- Purpose: with a matching plate 45 mm away, it holds the pivots of two lifting links on a pallet truck's frame.
- Datum: axis of the lower pin.
- Pins: both 25 mm; the upper one is 450 above the lower.
- Frame wall: upright, 12 thick, its front face 63.5 behind the datum. Two slots, 12.2 wide and 46.2 high, take this plate's tabs; their middles are 135 and 305 above the datum.
- A cross tube of 55 diameter passes through the plate's plane. Its centre swings on a radius of 75 about the lower pin, from 30 below to 30 above, and lies 68.7 behind it at both ends.
- A drive plate's edge lies 33 ahead of the datum, from 193 to 213 above it.
- Load: about 10 kN on the lower pin and 4 kN on the upper, each shared with the matching plate.
- Indoors, slow swinging.
- 400 a year.

Pin load is modest: 5,000 / (25 x 12) = 17 MPa in the lower hole of a 12 mm plate. The cross tube decides the shape. Below 71 above the datum the plate is cut back to 33.5 behind the pin, so the tube's nearest point passes 7.7 mm away. The lower pivot therefore hangs on a leg 58.5 wide, which joins the wall only above the tube.

The front edge runs straight, 25 ahead of the pins, and stays 8 clear of the drive plate. Laser-cut S355 suits this flat outline. Two tabs of 40 x 10 stand in slots of the wall and set the 45 mm gap before welding. The 25 mm pin holes are reamed in line through the finished weldment, because welding would pull ready-made holes out of line. A 0.5 mm chamfer leads the pins in.

The part in CadQuery (millimetres):

```python
"""Inner web, drawn at the truck's y and z, with the middle of its thickness at x = 0: the lower pin's axis, the brief's datum, is at y = 274.5, z = 155; +y points back to the wall, +z up."""

import math
import cadquery as cq

PLATE_T = 12  # rear wall, webs, lugs, side decks and castor shelves
WALL_Y = 338
TAB_L = 40
TAB_DEPTH = 10
FRAME_TABS = (290, 460)
LIFT = 120
LINK_L = 150
LINK_SLOPE = math.asin(LIFT / 2 / LINK_L)
LINK_B = (412, 95)  # y and z of the lower link's pivot on the carriage
LINK_A = (LINK_B[0] - LINK_L * math.cos(LINK_SLOPE), LINK_B[1] + LIFT / 2)  # on the drive frame
WEB_FRONT = LINK_A[0] - 25  # of the webs that carry these pivots
UPPER_RISE = 450  # from the lower links to the upper ones
TORSION_WAY_Y, TORSION_WAY_Z = 308, (84, 226)  # the room that the torsion tube (the brief's cross tube) swings in, through the rear wall and the inner webs
PIN_D = 25
LEAD_IN = 0.5


def tabs(y, levels):
    """Tabs that stand out from a web's edge, with their middles at y."""
    return (
        cq.Workplane("YZ")
        .pushPoints([(y, z) for z in levels])
        .rect(TAB_DEPTH, TAB_L)
        .extrude(PLATE_T / 2, both=True)
    )


def make_inner_web():  # clears the torsion tube
    """Carries the lower and the upper link."""
    y, low, high = LINK_A[0], LINK_A[1], LINK_A[1] + UPPER_RISE
    web = (
        cq.Workplane("YZ")
        .polyline([
            (WALL_Y, TORSION_WAY_Z[1]),
            (TORSION_WAY_Y, TORSION_WAY_Z[1]),
            (TORSION_WAY_Y, low - 27),
            (WEB_FRONT, low - 27),
            (WEB_FRONT, high + 27),
            (y + 18, high + 27),
            (WALL_Y, high + 70),
        ])
        .close()
        .extrude(PLATE_T / 2, both=True)
    )
    # corners between the front edge and the wall, then the two on the front edge
    web = web.edges("|X").edges("not(<Y or >Y)").fillet(20)
    web = web.edges("|X").edges("<Y").edges(">Z").fillet(24)
    web = web.edges("|X").edges("<Y").edges("<Z").fillet(20)

    pins = (
        cq.Workplane("YZ")
        .pushPoints([(y, low), (y, high)])
        .circle(PIN_D / 2)
        .extrude(PLATE_T, both=True)
    )
    web = web.union(tabs(WALL_Y + TAB_DEPTH / 2, FRAME_TABS)).cut(pins)

    # lead-ins of the pin holes, the smallest circles
    return web.edges("%CIRCLE").edges(cq.selectors.RadiusNthSelector(0)).chamfer(LEAD_IN)


result = make_inner_web()
```
